A small desktop router has a bolted frame. This piece ties its left and right sides together, at the base and in the gantry.

- It fits between two 20 mm square bars whose inner faces are 220 mm apart, flush with their other faces.
- Brackets at both ends hold it by M5 screws 92 mm from mid-length.
- Depending on its place it also carries guide supports (screws at 38 and 70 mm each side of the middle), a bearing block (17 mm each side), a motor plate (13.5 mm each side) or a circuit board (7 and 97 mm to one side). Over the four places, these and the brackets use all four sides, and all need some sideways adjustment.
- M5 nuts are bought: neck 5.8 mm wide and 1.3 high, head 10 wide and 3.1 high. Screw tips reach up to 5.5 mm under the surface.
- A stalled motor pushes with 120 N at mid-length, 30 mm off the bar's centre line.
- 20,000 a year, used indoors.

Different screw patterns at the four places would mean several drilled parts. A slot along every face serves them all with one part, and gives the sideways adjustment for free. So this is slotted 20 x 20 mm bar in 6063-T6, sawn to 220 mm and anodised, with no further machining.

The slot follows the nut. Its mouth is 6.2 mm for the 5.8 mm neck, and it widens to 11 mm for the 10 mm head. The lips are 1.6 mm thick, more than the neck's 1.3 mm, so the nut pulls up on the lips and never stands proud. The slot is 6.2 mm deep, which leaves 0.7 mm beyond the longest screw tip.

Material at the four corners, joined to the core by diagonal webs, keeps the bar stiff in bending: the motor's push bends it by less than 0.1 mm. Being off-centre, the push also twists the bar, with 120 N x 30 mm = 3.6 N m, and with its open slots the bar is much softer that way. At a stall it turns by about 0.5° at mid-length, which moves the line of the push by about 0.3 mm, and then springs back. A 4.2 mm hole runs through the core. The corners are rounded to 1.5 mm.

The part in CadQuery (millimetres):

```python
"""Cross member."""

import cadquery as cq

BAR = 20
BAR_CORNER = 1.5
SLOT_MOUTH = 6.2
SLOT_BEVEL = 0.5
SLOT_LIP = 1.6
SLOT_WIDTH = 11
SLOT_DEPTH = 6.2
SLOT_WEB = 1.15  # half a diagonal web, measured along the face
CORE_HOLE = 4.2
CROSS_L = 220


def slot_section():
    """One T-slot, in the upper side of the bar's section."""
    face = BAR / 2
    half = [(SLOT_MOUTH / 2 + SLOT_BEVEL, face), (SLOT_MOUTH / 2, face - SLOT_BEVEL), (SLOT_MOUTH / 2, face - SLOT_LIP), (SLOT_WIDTH / 2, face - SLOT_LIP),
            (SLOT_WIDTH / 2, SLOT_WIDTH / 2 + SLOT_WEB), (face - SLOT_DEPTH - SLOT_WEB, face - SLOT_DEPTH)]
    return cq.Workplane("XY").polyline([(-x, y) for x, y in half] + half[::-1]).close()


length = CROSS_L

profile = (
    cq.Workplane("XY")
    .box(BAR, BAR, length)
    .edges("|Z")
    .fillet(BAR_CORNER)
    .faces(">Z")
    .workplane(origin=(0, 0, 0))
    .hole(CORE_HOLE)
)

slot = slot_section().extrude(length / 2, both=True)
for i in range(4):
    profile = profile.cut(slot.rotate((0, 0, 0), (0, 0, 1), 90 * i))

result = profile
```
